Crew members should see from across the cabin that a robot is switched on. A band round its head is to glow evenly.
- The head's outline is a 135 × 86 mm rectangle with 25 mm corner radii. The band must be flush with it.
- The band sits between the head's front plate and the bezel behind it, which leave a gap of 6 mm and hold it from both sides.
- An LED strip, 5 mm wide, runs round a lip inside the gap and shines outward. Its front lies 3.15 mm inside the head's outline.
- 1.5 W of light; hands and bags will bump the band.
- UL 94 V-0.
- One per robot, six a year.

The band has to pass light, take knocks and meet V-0. Polycarbonate in a V0 grade does all three; acrylic would crack more easily and burns.

The gap is 6 mm, so the ring is milled from 6 mm sheet and needs no work on its faces. A laser would scorch polycarbonate of this thickness brown, on the very walls that the light passes through. Plate and bezel trap it, and it has no holes or hooks to show as dark spots.

Outside it follows the head's 135 × 86 mm outline with its 25 mm corners. The wall is 3 mm all round, with 22 mm radii inside. That leaves 0.15 mm to the LED strip, so the ring slips over it without scraping. An even wall also keeps the light path the same length on the straights and in the corners. As a closed ring it has no joint to break the glow.

CAD program (CadQuery, mm):

```python
"""Light ring."""

import cadquery as cq

HEAD = (135, 86)
HEAD_R = 25
FACE_T = 2
GLOW_END = 8

GLOW_WALL = 3


def head_outline(inset=0):
    return (
        cq.Sketch()
        .rect(HEAD[0] - 2 * inset, HEAD[1] - 2 * inset)
        .vertices()
        .fillet(HEAD_R - inset)
        .reset()
    )


ring = (
    cq.Workplane("XY")
    .placeSketch(head_outline())
    .extrude(GLOW_END - FACE_T)
    .cut(cq.Workplane("XY").placeSketch(head_outline(GLOW_WALL)).extrude(GLOW_END - FACE_T))
)

result = ring
```
